- Drives or returns a rubber track at one corner of a robot, 94 mm above the floor.
- Datum: distance x from the robot's middle. The hull wall is at 115; a fixed hub stands out from it, 76 mm in diameter to x 120 and 52 mm to x 151.
- Belt: 60 mm wide, centred at x 152, 5 mm thick with 13 mm cleats. Inside it has round lugs (5 mm radius, 3.5 mm high, 38 mm pitch along cords 2.5 mm above the wheel) and a guide rib 10 wide and 6 high.
- Shaft: 30 mm with an 8 mm key, shoulder at x 170, circlip at x 200.
- A second wheel bolts on at x 180: 44 mm bore, five M5 on a 46 mm radius.
- Peak torque 32 Nm; mud and stones.
- 160 a year.

Axle height less cleats and belt leaves a radius of 94 − 13 − 5 = 76 mm. Thirteen pockets then have a pitch of 2π × 78.5 / 13 = 37.9 mm at the cords, which matches the belt. They are cut 1 mm larger in radius than the lugs, so grit does not jam them.

The wheel is a deep dish that reaches back over the fixed hub, so the belt pulls close to the hub's bearings instead of far outboard. A 10 mm web at x 170 to 180 joins the rim to a boss, and the wheel sits on the shaft from x 170 to 200. A 12 mm groove, 7 mm deep, guides the belt's rib.

It is turned from 6061-T6, and the pockets and holes are milled afterwards. The keyway is broached, as the key needs square corners through the whole 30 mm of the bore. The rim is thin, 2.5 mm under the inboard pockets, to save mass. Five 35 mm holes lighten the web between the M5 threads. The boss, 43.95 mm across, centres the second wheel. The surface is anodised against mud.

CAD program (CadQuery, mm):

```python
"""Main wheel. Z runs along the axle, and is the distance x from the robot's middle."""

import cadquery as cq

WHEEL_R, WHEEL_X, WHEEL_WEB_X, WHEEL_TEETH = 76, (124, 180), 170, 13
BELT_X = 152
LUG_R = 5
LUG_H = 3.5
RIB_W = 10
RIB_H = 6
LUG_PLAY = 1
SPOKES, SPOKE_SCREW_R = 5, 46
SLEEVE_D = 30

WHEEL_CLIP_X = 200
KEYWAY_W = 8.05
KEYWAY_R = 17.1

inner, outer = WHEEL_X
groove = RIB_W / 2 + 1
groove_r = WHEEL_R - RIB_H - 1
hub_r = 43.95 / 2
sleeve_r = SLEEVE_D / 2

profile = [
    (WHEEL_R - 1, inner),
    (WHEEL_R, inner + 1),
    (WHEEL_R, BELT_X - groove),
    (groove_r, BELT_X - groove),
    (groove_r, BELT_X + groove),
    (WHEEL_R, BELT_X + groove),
    (WHEEL_R, outer),
    (hub_r, outer),
    (hub_r, WHEEL_CLIP_X - 1),
    (hub_r - 1, WHEEL_CLIP_X),
    (sleeve_r + 0.3, WHEEL_CLIP_X),
    (sleeve_r, WHEEL_CLIP_X - 0.3),
    (sleeve_r, WHEEL_WEB_X),
    (132 / 2, WHEEL_WEB_X),
    (132 / 2, BELT_X - groove - 3),
    (138 / 2, BELT_X - groove - 3),
    (138 / 2, inner + 1),
    (138 / 2 + 1, inner),
]
wheel = cq.Workplane("XZ").polyline(profile).close().revolve(360, (0, 0, 0), (0, 1, 0))

# for a belt's lugs
pockets = (
    cq.Workplane("XY", origin=(0, 0, inner))
    .polarArray(WHEEL_R + LUG_R - LUG_H, 180, 360, WHEEL_TEETH)
    .circle(LUG_R + LUG_PLAY)
    .extrude(outer - inner)
)

web = cq.Workplane("XY", origin=(0, 0, WHEEL_WEB_X))
keyway = web.rect(2 * KEYWAY_R, KEYWAY_W).extrude(WHEEL_CLIP_X - WHEEL_WEB_X).intersect(
    cq.Workplane("XY", origin=(0, 0, WHEEL_WEB_X)).box(
        KEYWAY_R, KEYWAY_W, WHEEL_CLIP_X - WHEEL_WEB_X, centered=(False, True, False)
    )
)
screw_holes = (
    cq.Workplane("XY", origin=(0, 0, WHEEL_WEB_X))
    .polarArray(SPOKE_SCREW_R, 0, 360, SPOKES)
    .circle(5 / 2)
    .extrude(outer - WHEEL_WEB_X)
)
windows = (
    cq.Workplane("XY", origin=(0, 0, WHEEL_WEB_X))
    .polarArray(SPOKE_SCREW_R, 180, 360, SPOKES)
    .circle(35 / 2)
    .extrude(outer - WHEEL_WEB_X)
)

result = wheel.cut(pockets).cut(keyway).cut(screw_holes).cut(windows)
```
